- The free upright of a lantern's glazed door; it carries the latch and stops the door when it shuts.
- Datum: door centre at mid-height; x toward the latch, y back from the lantern's front face.
- Hinge pin: x -76.1, y -1.8, upright. The door swings outward.
- Fixed post beside it: inner edge at x 76.5, flush in front.
- Door rails lap behind, with 3.1 mm holes at x 69.45, height ±183.2.
- Latch pivot: 3 mm shank at x 69.45, height -2. A 10 N outward pull on the door acts here.
- Body rims to close against: y 0.76, heights 190 to 201.5, above and below.
- Pane: edge at x 65.7, to be hidden by 2.5 mm. Its tabs need a flat back from x 66.7 to 73.7.
- Outdoors; 400 a year.

The 10 N at the latch bends the stile between rivets 366 mm apart. A flat strip of 0.76 mm copper, 12.5 mm wide, would simply give way. With a 16 mm leg folded back along its outer edge the section has about 560 mm⁴. Being an angle, it also bends sideways, which leaves about 410 mm⁴ against the pull, and it bows 0.21 mm. The pull acts 5.9 mm from the bend, and the twist adds about 0.2 mm at the latch.

The leg must also swing past the post, whose edge is 152.6 mm from the hinge pin. Standing square, its rear corner would be at 152.8 mm and would strike. Leaning in by 5°, it passes at 151.5 mm.

The face runs from x 63.2, which hides the pane's edge, to x 75.7, which leaves a 0.8 mm joint. It is 395 mm long, so each end lies 7.5 mm over a rim and stops the door. The leg ends short of the rims, with a relief at each end of the bend.

The piece is laser-cut, folded once and darkened.

The part in CadQuery (millimetres):

```python
"""Latch stile, drawn about its rivet line: x = 0 here is x 69.45 from the door's centre; y and height are as in the brief."""

from math import atan2, cos, radians, sin, tan
import cadquery as cq

T = 0.76
HEIGHT = 403
FACE, RIM, GAP = 12.5, 11.5, 0.8  # face of posts and stiles, rim of the pans, joint round the door
RIVET_HOLE = 3.1
MID = HEIGHT / 2
STILE_SHORT = 4
RAIL_RIVET_IN = 6
STILE_LEG = 16
STILE_LEAN = 5
DOOR_Z = MID - RIM - GAP
RAIL_Z = DOOR_Z - RAIL_RIVET_IN
LATCH_Z = 199.5

holes = [(0, LATCH_Z - MID)]

edge = (FACE - T) / 2
tip = edge - STILE_LEG * tan(radians(STILE_LEAN))
lean = atan2(edge - tip, STILE_LEG - T / 2)

# Half a thickness to either side of the middle line, at the bend and at the tip
bend = T / 2 * (1 + sin(lean)) / cos(lean)
dx, dy = T / 2 * cos(lean), T / 2 * sin(lean)
outer = (edge + bend, 0)
inner = (edge - bend, T)

# Bent strip; the inside radius is one thickness
strip = (
    cq.Workplane("XY")
    .polyline([
        (-FACE / 2, 0),
        outer,
        (tip + dx, STILE_LEG + dy),
        (tip - dx, STILE_LEG - dy),
        inner,
        (-FACE / 2, T),
    ])
    .close()
    .extrude(DOOR_Z - T, both=True)
    .edges(cq.selectors.NearestToPointSelector((*inner, 0)))
    .fillet(T)
    .edges(cq.selectors.NearestToPointSelector((*outer, 0)))
    .fillet(2 * T)
)

# a relief at each end of the bend
relief = cq.Workplane("XZ").center(FACE / 2, 0).rect(5 * T, 2 * DOOR_Z).extrude(-T)
plate = cq.Workplane("XZ").rect(FACE, HEIGHT - 2 * STILE_SHORT).extrude(-T).cut(relief)

rivets = (
    cq.Workplane("XZ")
    .pushPoints([(0, -RAIL_Z), (0, RAIL_Z), *holes])
    .circle(RIVET_HOLE / 2)
    .extrude(2 * T, both=True)
)

result = strip.union(plate).cut(rivets)
```
